This elbow joins a tapped port to a flared tube, which a separate nut clamps on it. Datum: the point where the port's and tube's axes cross at 90°.

- Port: 1/4-18 NPT, ASME B1.20.1, entered up to 8.6 mm. The 20 mm nut must clear its face.
- Nut: 1/2-20 UNF, 11 mm of thread. Its open end rests 10.5 mm from the port's axis. Its 45° seat is 6.66 mm across at 17.24 mm from that end, and must not touch the elbow when no tube is in.
- Tube: 3.97 mm bore, widened to a 7.8 mm cuff behind a 45° shoulder. The cuff ends up to 7.5 mm behind the elbow's tip.
- Clamping force 315 N; 590 N and 1.5 N·m if overtightened. Side pull 20 N, 35 mm from the datum.
- Strong acids, bases and ultrapure water, 15.5 bar at 24 °C, 3.4 bar at 175 °C.
- 50,000 a year.

Strong acids and bases at 175 °C point to PFA, and crossing bores that must stay free of swarf point to injection moulding with two polished pins.

The nose is 7.8 mm across, to fill the cuff, and 8 mm long, so the cuff's end stays clear of the step behind it. Its 45° bevel runs down to a 5.6 mm tip with a 4.0 mm bore, level with the tube's. Behind the bevel, 315 N on 35 mm² gives 9 MPa, against a yield of about 14 MPa. At 590 N it is 17 MPa, and the 1.5 N·m bends the neck above the spigot to 15 MPa, so overtightening damages both. The fitting instructions therefore call for a torque wrench set to 0.8 N·m, which gives the 315 N and bends the neck to only 8 MPa. At 175 °C PFA yields at only about 6 MPa: the nose creeps and the clamp slackens, so the instructions also have the nut retightened to 0.8 N·m after the first hot run, once the line is cold and drained.

An 18.9 mm collar stops the bare nut with its seat 0.05 mm off the bevel. The spigot's end is 22.4 mm from the datum, which leaves 3.8 mm between nut and port face at full depth. The side pull bends the 10.2 mm neck to 7 MPa. It bears that at room temperature but not at 175 °C, so the line's designer is asked for a clip close behind the nut on every hot line, to hold the 6.35 mm tube against the 20 N. It must open, so that the nut can still slide back. A 7 mm bore keeps the spigot's wall even.

The model, in OpenSCAD, with the nut's torque, its retightening and the clip noted at the head:

```openscad
// Body. Elbow body. Origin where the legs' axes cross; the nose points to -X, the spigot to -Z.
// Fitting: tighten the nut to 0.8 N m with a torque wrench, and again after the first hot run, cold and drained.
// On a hot line, a clip close behind the nut holds the tube.

$fn = 96;
eps = 0.01;

DRAFT = 0.6;  // degrees along each pull of the moulds
SLOPE = tan(DRAFT);
BLEND = 0.8;  // radius at the steps of the bores
NPT_D = 13.72;
NPT_END_D = 13.26;  // over the crests at the small end
NPT_LENGTH = 10.2;
NPT_TAPER = 1 / 16;
NPT_CHAMFER = 0.8;
THREAD_D = 12.7;
THREAD_ROOT_D = 11;
BODY_THREAD = 9.7;  // collar to nose; about six turns engage
RELIEF = 0.5;
RELIEF_ROUND = 0.3;
NECK_D = 10.2;
DROP = 22.4;  // tube axis to the spigot's end
COLLAR_AT = 10.5;  // spigot axis to the collar's face
COLLAR_D = 18.9;
COLLAR_LENGTH = 5;
COLLAR_RIM = 1;  // the bevelled band next to the nut
NOSE_D = 7.8;  // fills the cuff of a hot-flared 6.35 x 1.19 tube and backs the nut's seat
NOSE_LENGTH = 8;
NOSE_BORE_D = 4;  // at the tip, level with the tube's bore
NOSE_LAND = 0.8;  // wall at the tip
NOSE_ROUND = 1;
NOSE_ROOT_ROUND = 0.5;
BORE_D = 3.8;  // at the corner, its narrowest place: 0.2 degrees of draft on the polished pin
SPIGOT_BORE_D = 7;  // keeps the spigot's wall even
NOSE_TIP_D = NOSE_BORE_D + 2 * NOSE_LAND;
STEP_AT = COLLAR_AT + BODY_THREAD;
TIP_AT = STEP_AT + NOSE_LENGTH;

function unit(v) = v / norm(v);

// Arc of radius r that rounds the corner b between a and c
function fillet(a, b, c, r, steps = 12) =
    let (u = unit(a - b), w = unit(c - b),
         half = acos(u * w) / 2,
         m = unit(u + w), s = unit(u - w),
         centre = b + m * r / sin(half))
    [for (i = [0 : steps])
        let (t = (90 - half) * (1 - 2 * i / steps))
        centre + r * (s * sin(t) - m * cos(t))];

// Turns a profile of [x, radius] points about the X axis
module revolve_x() {
    rotate([0, -90, 0]) rotate_extrude() rotate(-90) children();
}

// Ball with its poles on the Y axis, so that its facets meet those of both legs
module ball(r) {
    rotate([90, 0, 0]) rotate_extrude() intersection() {
        circle(r);
        translate([0, -r - 1]) square([r + 1, 2 * r + 2]);
    }
}

// The liquid's way through the body: two bores, with a ball outside their mitre
module passage() {
    bore = BORE_D / 2;
    wide = SPIGOT_BORE_D / 2;
    wide_at = DROP - NPT_LENGTH;
    narrow_at = wide_at - (wide - bore);
    mouth = [wide + NPT_LENGTH * SLOPE, -DROP];
    wide_end = [wide, -wide_at];
    narrow_end = [bore + narrow_at * SLOPE, -narrow_at];

    revolve_x() polygon([
        [0, 0], [0, bore], [-TIP_AT, NOSE_BORE_D / 2],
        [-TIP_AT - eps, NOSE_BORE_D / 2], [-TIP_AT - eps, 0]
    ]);
    rotate_extrude() polygon([
        [0, 0], [0, -DROP - eps], [mouth[0], -DROP - eps], mouth,
        each fillet(mouth, wide_end, narrow_end, BLEND),
        each fillet(wide_end, narrow_end, [bore, 0], BLEND),
        [bore, 0]
    ]);
    ball(bore);
}

neck = NECK_D / 2;
collar = COLLAR_D / 2;
crest = THREAD_D / 2;
root = THREAD_ROOT_D / 2;
nose = NOSE_D / 2;
tip = NOSE_TIP_D / 2;
pipe = NPT_D / 2;
neck_at = COLLAR_AT - COLLAR_LENGTH;
pipe_at = DROP - NPT_LENGTH;
flank = crest - root;
rim = [COLLAR_RIM - COLLAR_AT, neck + COLLAR_LENGTH - COLLAR_RIM];
nose_root = [-STEP_AT, nose + NOSE_LENGTH * SLOPE];
bevel = [-TIP_AT + nose - tip, nose];
pipe_end = [NPT_END_D / 2, -DROP];
full_at = DROP - (NPT_D - NPT_END_D) / NPT_TAPER;

// Tube leg: neck, conical collar, relief, nut thread, and the nose with its 45 degree sealing bevel
module tube_leg() {
    revolve_x() polygon([
        [0, 0], [0, neck], [-neck_at, neck], rim, [-COLLAR_AT, collar],
        each fillet([-COLLAR_AT, collar], [-COLLAR_AT, root],
                    [-COLLAR_AT - RELIEF, root], RELIEF_ROUND),
        [-COLLAR_AT - RELIEF, root],
        [-COLLAR_AT - RELIEF - flank, crest], [-STEP_AT + flank, crest], [-STEP_AT, root],
        each fillet([-STEP_AT, root], nose_root, bevel, NOSE_ROOT_ROUND),
        each fillet(nose_root, bevel, [-TIP_AT, tip], NOSE_ROUND),
        [-TIP_AT, tip], [-TIP_AT, 0]
    ]);
}

// Pipe leg: neck, cone and the 1/4 NPT spigot
module pipe_leg() {
    rotate_extrude() polygon([
        [0, 0], [0, -DROP],
        pipe_end - [NPT_CHAMFER, 0],
        pipe_end + NPT_CHAMFER * unit([pipe, -full_at] - pipe_end),
        [pipe, -full_at], [pipe, -pipe_at],
        [neck, pipe - neck - pipe_at], [neck, 0]
    ]);
}

difference() {
    union() {
        tube_leg();
        pipe_leg();
        // Ball outside the corner
        ball(neck);
    }
    passage();
}
```
